- Hangs from a robot's forearm, is held level by a link, and carries the tool's drive.
- Datum: the wrist pivot; x forward, y up, z across.
- Forearm's eye: z = −62 to 22, radius 53. A pivot pin passes through, 45 mm thick on the near side and 35 mm on the far side. Its M30 nut, on a 50 mm washer at z = 70, clamps the bearings' inner rings and a spacer to the far ear at z = 24.
- Link: a 20 mm pin at x = 235, y = 250, held in an eye whose face is at z = 90. The link's bar passes the pivot outside z = 106.
- Tool axis: vertical at x = 230. Reducer from below at y = −106, spigot 124, sixteen M6 on 135. Servo from above at y = −84, pilot 110, four M8 on 145, corners on 164, 222 high. A 5 mm dowel clocks the reducer.
- Also: two M12 x 1.5 ports in the far wall for the gripper's air and signals, an M8 thread for a harness clip, an M10 x 1 grease port between servo and reducer, and an 8 mm hole in the underside, by which a gauge on the tool face finds the drive's zero.
- Load: 50 kg on the tool axis; emergency stops.
- Each kilogram costs the shoulder drive 18.6 N m; about 230 N m is spare.
- 120 a year.

Weight decides the material: 12 kg more would use up the shoulder's spare torque. The housing is therefore aluminium, and its hollow shape at 120 a year suits sand casting with cores.

A cup of 105 mm radius with 10 mm walls surrounds the servo. Its floor is 22 mm thick between the two seats, so the reducer's M6 screws get long threads in the soft metal.

Two ears straddle the forearm's eye, with 4 mm of gap on each side. On the far ear a pad, 42 mm across, stands 2 mm further in and bears on the pin's spacer. They are bored in line. The far ear's cap seat is sunk to z = 94, so that the link's bar can pass.

A horn rises on the far side to the link's pin. It is a wall of about 10 mm with a rim round its edge. The payload's moment, 490 x 0.23 = 113 N m, enters the link here. In an emergency stop I estimate about 143 MPa, still to be tested. As-cast A356 would yield, so the casting is heat-treated to T6 before machining.

The part in build123d (millimetres):

```python
"""Wrist housing."""

from collections import namedtuple
from functools import cache
from math import cos, radians, sin, tan
from build123d import *

WRIST_OUT = 230
FRONT_PIN = (235, 250)
DRAFT, STOCK, LEAD_IN = 1.5, 3, 0.8
H7 = 0.02
PITCH = {3: 0.5, 4: 0.7, 5: 0.8, 6: 1, 8: 1.25, 10: 1.5, 12: 1.75, 16: 2}
CORE_DRILL = {3: 2.5, 4: 3.3, 5: 4.2, 6: 5, 8: 6.8, 10: 8.5, 12: 10.2, 16: 14}
HEAD_SEAT = {4: 7.5, 5: 9.5, 6: 11, 8: 14, 10: 17.5, 12: 19, 16: 26}
DRILL_POINT = 140


def polar(r, angle):
    return r * cos(radians(angle)), r * sin(radians(angle))


def ring(pcd, count, start=0):
    return tuple(polar(pcd / 2, start + 360 * k / count) for k in range(count))


def clusters(r, *angles):
    """Three groups of screws between a reducer's crankshafts."""
    return tuple(polar(r, middle + a) for middle in (30, 150, 270) for a in angles)


Servo = namedtuple("Servo", "square corner flute flange_t body length pilot pcd screw shaft shaft_l shoulder key end_tap")
SMALL_SERVO = Servo(130, 164, 30, 12, 180, 222, 110, 145, 8, 22, 40, 6, (6, 6, 25), 6)  # 130 frame
Reducer = namedtuple("Reducer", "flange flange_t nose spigot spigot_l out carrier screw screws taps crank_r pinion hollow dowel case_dowel carrier_dowel")
Diamond = namedtuple("Diamond", "d length head land")
SMALL_DOWEL = Diamond(5, 12, 4.92, 1)
WRIST_RV = Reducer(145, 20, 122, 124, 8, 57, 106, 6, ring(135, 16, 11.25), ((10, 15, clusters(42, -14, 14)),), 29, 20, 35, SMALL_DOWEL, polar(67.5, 0), polar(24, 30))
ZERO_D = 8
WRIST_ZERO = (88, 0)
FORE_MID = -20
FORE_EYE_HALF = 42
FORE_HUB_NEAR, FORE_HUB_FAR = FORE_EYE = FORE_MID - FORE_EYE_HALF, FORE_MID + FORE_EYE_HALF
EYE_L = 42
EYE_GAP = 2
FRONT_EYE_R = 39
FRONT_FIXED = 90  # the face of the horn's eye toward the link
LINK_BEARING = (20, 42, 15)
PIN_GRIP = 32
FRONT_CAP = (67, ring(55, 4))
WRIST_CAP = (76, ring(66, 8, 22.5))
WRIST_CLIP = ((35, -59), 55, -100)
CUP_R, CUP_DEEP, CUP_WALL, CUP_LEAN, WRIST_SERVO_SEAT = 105, 106, 10, 1.2, -84
EAR_R, EAR_FACE, HORN_NEAR, HORN_LEAN = 56, 110, 62, 4.2
FAR_EAR_R, FAR_EAR_END, FAR_EAR_FACE = 47, 100, 94  # its cap is sunk, so that the link passes beside it
WRIST_BEARING = (35, 62, 18)
WRIST_SEAL = (45, 62, 7)
WRIST_NUT_SEAT, WRIST_CAP_PILOT, FAR_EAR_FIT = 70, 56, 14  # the washer lies on the seat; the pilot's bore takes the nut's socket, 53 across
GRIPPER_PORTS = [(112, -46), (112, -18)]  # air and signals, in the cup's far wall


def outline(*corners):
    """A face through corners (x, y) or (x, y, radius)."""
    points, ends = [Vector(c[0], c[1]) for c in corners], []
    for k, (p, corner) in enumerate(zip(points, corners)):
        a, b = (points[k - 1] - p).normalized(), (points[(k + 1) % len(points)] - p).normalized()
        r, half = corner[2] if len(corner) > 2 else 0, radians(a.get_angle(b)) / 2
        ends.append((p + a * (r / tan(half)), p + (a + b).normalized() * (r / sin(half) - r), p + b * (r / tan(half))) if r else (p,))
    edges = []
    for here, there in zip(ends, ends[1:] + ends[:1]):
        if len(here) > 1:
            edges.append(Edge.make_three_point_arc(*here))
        edges.append(Edge.make_line(here[-1], there[0]))
    face = Face(Wire(edges))
    return face if face.normal_at().Z > 0 else -face


def patch(x0, x1, y0, y1, r=0):
    return outline((x0, y0, r), (x1, y0, r), (x1, y1, r), (x0, y1, r))


def disc(r, at=(0, 0)):
    return Face(Wire.make_circle(r)).moved(Location(at))


def drawn(face, z0, z1, edge=0, lean=DRAFT):
    """The face drawn from z0 to z1, leaning in by the draft, with its last edge rounded."""
    with BuildPart() as body:
        extrude(face, amount=abs(z1 - z0), dir=(0, 0, 1))
        draft(body.faces().sort_by(Axis.Z)[1:-1], Plane.XY, lean)
        if edge:
            fillet(body.faces().sort_by(Axis.Z)[-1].edges(), edge)
    return (body.part if z1 > z0 else body.part.mirror(Plane.XY)).moved(Location((0, 0, z0)))


def prism(face, z0, z1):
    return Solid.extrude(face.moved(Location((0, 0, z0))), (0, 0, z1 - z0))


def turned(*corners):
    """A round body about Z through corners (radius, z) or (radius, z, fillet)."""
    return Solid.revolve(Plane.XZ * outline(*corners), 360, Axis.Z)


def rod(d, z0, z1, at=(0, 0)):
    return prism(disc(d / 2, at), z0, z1)


def edges_at(body, *points):
    return [body.edges().sort_by_distance(point)[0] for point in points]


def upper(z, at=(0, 0)):
    """A face that looks along +Z."""
    return Plane((*at, z))


def lower(z, at=(0, 0)):
    """A face that looks along -Z; its X is reversed."""
    return Plane((*at, z), x_dir=(-1, 0, 0), z_dir=(0, 0, -1))


def within(frame, plane):
    return Plane(frame.location * plane.location)


Facing = namedtuple("Facing", "name plane size")  # size: a diameter, or (width, height)
Bore = namedtuple("Bore", "name plane steps")  # steps: (diameter, depth), each narrower and deeper than the last
Holes = namedtuple("Holes", "name plane spots d depth thread thread_depth seat seat_depth reamed fine", defaults=(0, 0, 0, 0, False, 0))  # fine: a pitch that isn't the coarse one


def tapped(name, plane, spots, thread, depth, through=False, fine=0, seat=(0, 0)):
    pitch, drill = (fine, thread - fine) if fine else (PITCH[thread], CORE_DRILL[thread])
    return Holes(name, plane, spots, drill, depth + (2.5 if through else 3) * pitch, thread, depth + 2 * pitch * through, *seat, fine=fine)


def grease_port(plane, spots, depth, sunk=0):
    """M10 x 1, for a DIN 906 plug or a grease nipple."""
    return tapped("grease port", plane, spots, 10, sunk + 10, fine=1, seat=(14 * bool(sunk), sunk))._replace(depth=depth)


def reamed(name, plane, spots, d, depth):
    return Holes(name, plane, spots, d, depth, reamed=True)


def dowel_hole(name, plane, spot, rv):
    return reamed(name, plane, [spot], rv.dowel[0], rv.dowel[1] / 2 + 2)


def zero_hole(plane, spot, depth):
    return reamed("zero hole", plane, [spot], ZERO_D, depth)


def bore_profile(steps):
    """The wall of a stepped bore from its mouth down, with a lead-in at each step."""
    wall, top = [], 0
    for d, depth in steps:
        wall += [(d / 2 + LEAD_IN, -top), (d / 2, -top - LEAD_IN), (d / 2, -depth)]
        top = depth
    return wall


def hole_profile(holes):
    r, top = max(holes.d, holes.thread) / 2, -holes.seat_depth
    wall = [(holes.seat / 2, 0), (holes.seat / 2, top), (r, top)] if holes.seat else [(r + 0.4, 0), (r, -0.4)] if holes.reamed else [(r, 0)]
    if holes.thread:
        wall += [(r, -holes.thread_depth), (holes.d / 2, -holes.thread_depth)]
    return wall + [(holes.d / 2, -holes.depth), (0, -holes.depth - holes.d / 2 / tan(radians(DRILL_POINT / 2)))]


def removed(feature):
    """The metal that a feature takes away."""
    if isinstance(feature, Facing):
        size = feature.size
        area = patch(-size[0] / 2, size[0] / 2, -size[1] / 2, size[1] / 2, 9) if isinstance(size, tuple) else disc(size / 2)
        return [prism(area, 0, 3 * STOCK)]
    if isinstance(feature, Bore):
        wall = bore_profile(feature.steps)
        return [turned((0, 0), *wall, (0, wall[-1][1]))]
    hole = turned((0, 0), *hole_profile(feature))
    return [hole.moved(Location(spot)) for spot in feature.spots]


def machine(*features):
    """Cuts the features from the part that is being built: faces first, then bores and holes."""
    for kinds in (Facing, (Bore, Holes)):
        if cuts := [f.plane.location * cut for f in features if isinstance(f, kinds) for cut in removed(f)]:
            add(cuts, mode=Mode.SUBTRACT)


def cap_screws(plane, cap):
    return tapped("cap screws", plane, cap[1], 4, 10)


def pin_seat(inner, outer, cap, r):
    """An eye that holds a pin: the features of the face toward the link, and of the face under the cap."""
    length = (outer.origin - inner.origin).length
    steps = [(LINK_BEARING[1], length - PIN_GRIP), (LINK_BEARING[0], length + STOCK + 1)]
    return [Facing("eye", inner, 2 * r + 8)], [Facing("eye", outer, 2 * r + 8), Bore("pin seat", outer, steps), cap_screws(outer, cap)]


UPRIGHT = Plane((WRIST_OUT, 0, 0), x_dir=(1, 0, 0), z_dir=(0, 1, 0))  # the tool axis, at the pivot's height
CHEEK = HORN_NEAR - 1  # the inside of the far wall, under the pivot
FORK = (FORE_EYE[0] - 2 * EYE_GAP, FORE_EYE[1] + EYE_GAP)  # the near cheek stays as cast; the far one has a pad for the spacer


def cup(inset, low, high):
    """The cup's round nose and flat sides, leaning in above and below its rim."""
    r = CUP_R - inset
    plan = Face(Wire([Edge.make_three_point_arc((0, -r), (r, 0), (0, r)), Edge.make_line((0, r), (-330, r)), Edge.make_line((-330, r), (-330, -r)), Edge.make_line((-330, -r), (0, -r))]))
    return UPRIGHT.location * drawn(plan, 0, low, lean=CUP_LEAN).fuse(drawn(plan, 0, high, lean=HORN_LEAN))


CUP_FRONT, CUP_RIM, RIM_ROUND = WRIST_OUT + CUP_R, -1, 3


@cache
def wrist_outside():
    """Cup and horn, still solid, with the keel's edge rounded."""
    under, nose = -CUP_DEEP - STOCK, CUP_FRONT + 20
    with BuildPart() as wrist:
        add(prism(outline((nose, under), (108, under, 14), (-18, -50), (-30, 0), (25, 40), (120, CUP_RIM, 50), (nose, CUP_RIM)), -CUP_R - 5, CUP_R + 5))
        add(prism(outline((-20, -10), (-4, 38), (208, 264), (266, 264), (304, 150, 400), (nose, -10)), HORN_NEAR, CUP_R + 5))
        add(cup(0, under - 5, 320), mode=Mode.INTERSECT)
        fillet(edges_at(wrist, (CUP_FRONT, under, 0)), 7)
    return wrist.part


@cache
def wrist_casting():
    under, nose = -CUP_DEEP - STOCK, CUP_FRONT + 20
    with BuildPart() as wrist:
        add(wrist_outside())
        with BuildPart(mode=Mode.SUBTRACT):
            floor = WRIST_SERVO_SEAT + STOCK
            add(prism(outline((nose, floor), (130, floor, 30), (60, -60), (60, -100), (-70, -100), (-70, 200), (nose, 200)), -CUP_R, CHEEK))
            add(prism(outline((nose, floor), (130, floor, 30), (60, -60), (30, 20), (52, 72, 10), (208, 238), (266, 230), (292, 140, 300), (nose, -30)), HORN_NEAR - 2, CUP_R))
            add(cup(CUP_WALL, under, 320), mode=Mode.INTERSECT)
        # Both edges of the rim, and those of the horn's back
        fillet(edges_at(wrist, (CUP_FRONT, CUP_RIM, 0), (CUP_FRONT - CUP_WALL, CUP_RIM, 0), (100, 150, HORN_NEAR), (100, 150, 95), (130, 156, HORN_NEAR)), RIM_ROUND)
        add(turned((0, -EAR_FACE - STOCK), (EAR_R, -EAR_FACE - STOCK), (EAR_R, FORK[0], 3), (0, FORK[0])))
        add(turned((0, FORK[1] - STOCK), (21, FORK[1] - STOCK), (21, FORK[1] + 2), (FAR_EAR_R - 1, FORK[1] + 2, 3), (FAR_EAR_R, FAR_EAR_END, 2), (0, FAR_EAR_END)))
        add(rod(2 * FRONT_EYE_R, FRONT_FIXED - EYE_L - STOCK, FRONT_FIXED + STOCK, FRONT_PIN))
        add(turned((44, -EAR_FACE - 10), (51, -EAR_FACE - 10), (50.5, -EAR_FACE + 5, 2), (44.5, -EAR_FACE + 5, 2)), mode=Mode.SUBTRACT)
        add(UPRIGHT.location * rod(SMALL_SERVO.pilot - 2 * STOCK, under - 1, 0), mode=Mode.SUBTRACT)
        add([rod(WRIST_SEAL[0] - 2 * STOCK, -EAR_FACE - 10, 0), rod(WRIST_BEARING[0] - 2 * STOCK, 0, EAR_FACE + 10)], mode=Mode.SUBTRACT)
    return wrist.part


HORN_PIVOT = pin_seat(upper(FRONT_FIXED, FRONT_PIN), lower(FRONT_FIXED - EYE_L, FRONT_PIN), FRONT_CAP, FRONT_EYE_R)
CUP_UNDER, CUP_FLOOR = within(UPRIGHT, lower(-CUP_DEEP)), within(UPRIGHT, upper(WRIST_SERVO_SEAT))
WRIST_NEAR = [
    Facing("ear", lower(-EAR_FACE), 2 * EAR_R + 6), Facing("spacer's pad", lower(FORK[1]), 44), *HORN_PIVOT[1],
    Bore("pin seat", lower(-EAR_FACE), [(WRIST_CAP_PILOT, 4), (WRIST_SEAL[0], EAR_FACE + FORK[0] + STOCK + 1)]),
    cap_screws(lower(-EAR_FACE), WRIST_CAP),
]
WRIST_FAR = [
    *HORN_PIVOT[0],
    Bore("pin seat", upper(CUP_R), [(WRIST_CAP[0] + 6, CUP_R - FAR_EAR_FACE), (WRIST_CAP_PILOT, CUP_R - WRIST_NUT_SEAT), (WRIST_BEARING[0] + 2, CUP_R - FORK[1] - FAR_EAR_FIT)]),
    cap_screws(upper(FAR_EAR_FACE), WRIST_CAP),
]
WRIST_PORTS = tapped("gripper ports", upper(CUP_R + 1), GRIPPER_PORTS, 12, CUP_WALL + 2, through=True, fine=1.5, seat=(HEAD_SEAT[12], 3))
WRIST_GREASE = grease_port(upper(CUP_R), [(WRIST_OUT, (WRIST_SERVO_SEAT - CUP_DEEP) / 2)], CUP_R - SMALL_SERVO.pilot / 2 + 1, sunk=3)
WRIST_CLIP_HOLE = tapped("clip stud", upper(CUP_R), WRIST_CLIP[:1], 8, CUP_R - CHEEK, through=True, seat=(14, 30))
WRIST_UNDER = [
    Facing("underside", within(CUP_UNDER, upper(0, (15, 0))), (260, 230)),
    Bore("reducer spigot", CUP_UNDER, [(WRIST_RV.spigot + H7, WRIST_RV.spigot_l + 4), (SMALL_SERVO.pilot + H7, CUP_DEEP + WRIST_SERVO_SEAT + STOCK + 1)]),
    tapped("case screws", CUP_UNDER, WRIST_RV.screws, WRIST_RV.screw, CUP_DEEP + WRIST_SERVO_SEAT, through=True),  # over three diameters of thread in the aluminium
    dowel_hole("case dowel", CUP_UNDER, WRIST_RV.case_dowel, WRIST_RV), zero_hole(CUP_UNDER, WRIST_ZERO, 12),
    tapped("servo screws", CUP_UNDER, ring(SMALL_SERVO.pcd, 4, 45), SMALL_SERVO.screw, CUP_DEEP + WRIST_SERVO_SEAT, through=True),
]
WRIST_TOP = [Facing("servo seat", CUP_FLOOR, SMALL_SERVO.corner + 14), Bore("servo pilot", CUP_FLOOR, [(SMALL_SERVO.pilot + H7, 1)])]

with BuildPart() as wrist:
    add(wrist_casting())
    machine(*WRIST_NEAR, *WRIST_FAR, *WRIST_UNDER, *WRIST_TOP, WRIST_PORTS, WRIST_GREASE, WRIST_CLIP_HOLE)
    add(rod(WRIST_BEARING[0], FORK[1] - 1, EAR_FACE), mode=Mode.SUBTRACT)

result = wrist.part
```
